Holds the upper pivot of a robot's swinging mop and the small gear motor that swings it. Datum: the pivot's axis; x and y in the robot's plane, z up from the floor, mm.

- The pivot is a ⌀8 trunnion. It turns through 62° and passes up through the part to a toothed sector whose underside is at z 59.2.
- The sector's pinion axis is at (−21.7, −11.5). Tooth forces reach 23 N.
- The motor hangs below, its face at z 55.2, with a ⌀4 boss and two M1.6 threads 9 apart, square to the line toward the pivot.
- Two posts at (−39.5, −19) and (−52.5, −7) end at z 55.2 and take 2.9 mm screws.
- A knock on the mop and the tooth force together load the pivot sideways with up to about 35 N. A lower bearing takes the vertical load.
- One per robot, 300,000 a year.

Pivot and motor sit in the same plate, so the sector's tooth force closes inside it and the gear centres can't drift apart with the chassis.

The loads act close to the plate's plane, where even thin material is stiff. A flat 2 mm ABS moulding therefore does, drawn as a belt round pivot, motor and both screws.

A 2 mm hole would be a short bearing for the trunnion. A ⌀12 collar lengthens it to 3.7 mm and ends 0.3 mm below the sector. The bore is 8.2 mm, for free turning.

The motor is screwed on from above through two 1.8 mm holes, with a 4.2 mm hole that centres its boss. Everything opens along z, so the mould is a plain two-part one.

The model, in CadQuery:

```python
"""Swing bracket. Here x and y run from the robot's middle, so the pivot's axis lies at (-86.5, 67); z is up from the floor."""

from math import acos, atan2, cos, degrees, hypot, radians, sin, tan
import cadquery as cq

DRAFT = 0.5


def polar(radius, angle, centre=(0, 0)):
    return centre[0] + radius * cos(radians(angle)), centre[1] + radius * sin(radians(angle))


def bearing(a, b):
    return degrees(atan2(b[1] - a[1], b[0] - a[0]))


def hull(plane, *circles):
    """An outline: a belt laid anticlockwise round circles (place, radius)."""
    normals = [
        bearing(a, b) - degrees(acos((ra - rb) / hypot(b[0] - a[0], b[1] - a[1])))
        for (a, ra), (b, rb) in zip(circles, circles[1:] + circles[:1])
    ]
    outline = plane
    for i, (place, radius) in enumerate(circles):
        before = normals[i - 1]
        sweep = (normals[i] - before) % 360
        start, middle, end = [polar(radius, before + sweep * k, place) for k in (0, 0.5, 1)]
        outline = outline.lineTo(*start) if i else outline.moveTo(*start)
        outline = outline.threePointArc(middle, end)
    return outline.close()


LARGE, SMALL = 2.9, 2.2  # thread-forming screws
CLEAR = {LARGE: 3.2, SMALL: 2.5}
SEAT_LAND = 2.8
MODULE = 0.6
PINION = 12
WHEEL = 42
MOP_GEAR = 46
SECTOR = 70
SHIFT = 0.3  # profile shift: out on the pinions, in on the wheels


def shift(teeth):
    return SHIFT if teeth == PINION else -SHIFT


def centres(a, b):
    return MODULE * ((a + b) / 2 + shift(a) + shift(b))


MOP = (68, 105)
SWING_ARM = centres(WHEEL, MOP_GEAR) + centres(PINION, WHEEL)
RIGHT_MOP, SWING_HOME = (-MOP[0], MOP[1]), 64
SWING_PIVOT = polar(-SWING_ARM, SWING_HOME, RIGHT_MOP)
SWING_MOTOR_ANGLE = 208
TRUNNION = 8
SWING_MOTOR = polar(centres(PINION, SECTOR), SWING_MOTOR_ANGLE, SWING_PIVOT)
BRACKET_Z, BRACKET_SCREWS = 55.2, [(-126, 48), (-139, 60)]
SECTOR_Z = BRACKET_Z + 4
N20_SCREWS = [polar(4.5, SWING_MOTOR_ANGLE + turn, SWING_MOTOR) for turn in (90, -90)]

plate = (
    hull(
        cq.Workplane("XY", origin=(0, 0, BRACKET_Z)),
        (SWING_PIVOT, 8),
        (BRACKET_SCREWS[1], 4.5),
        (BRACKET_SCREWS[0], 4.5),
        (SWING_MOTOR, 10.5),
    )
    .extrude(2)
    .faces(">Z")
    .workplane(origin=(0, 0, 0))
    .pushPoints([SWING_MOTOR])
    .hole(4.2)
    .pushPoints(N20_SCREWS)
    .hole(1.8)
    .pushPoints(BRACKET_SCREWS)
    .hole(CLEAR[LARGE])
)

boss = (
    cq.Workplane("XY", origin=(*SWING_PIVOT, BRACKET_Z + 2))
    .circle((TRUNNION + 4) / 2)
    .extrude(SECTOR_Z - 0.3 - (BRACKET_Z + 2), taper=DRAFT)
)

# The trunnion's bearing: a lead-in, a drafted length, and a land that is true to size.
mouth, floor = BRACKET_Z, SECTOR_Z - 0.3
land = floor - SEAT_LAND
radius = (TRUNNION + 0.2) / 2
wide = radius + (land - mouth) * tan(radians(DRAFT))
socket = (
    cq.Workplane("XZ", origin=(*SWING_PIVOT, 0))
    .polyline([(0, mouth), (wide + 0.3, mouth), (wide, mouth + 0.3), (radius, land), (radius, floor), (0, floor)])
    .close()
    .revolve(360, (0, 0), (0, 1))
)

result = plate.union(boss).cut(socket)
```
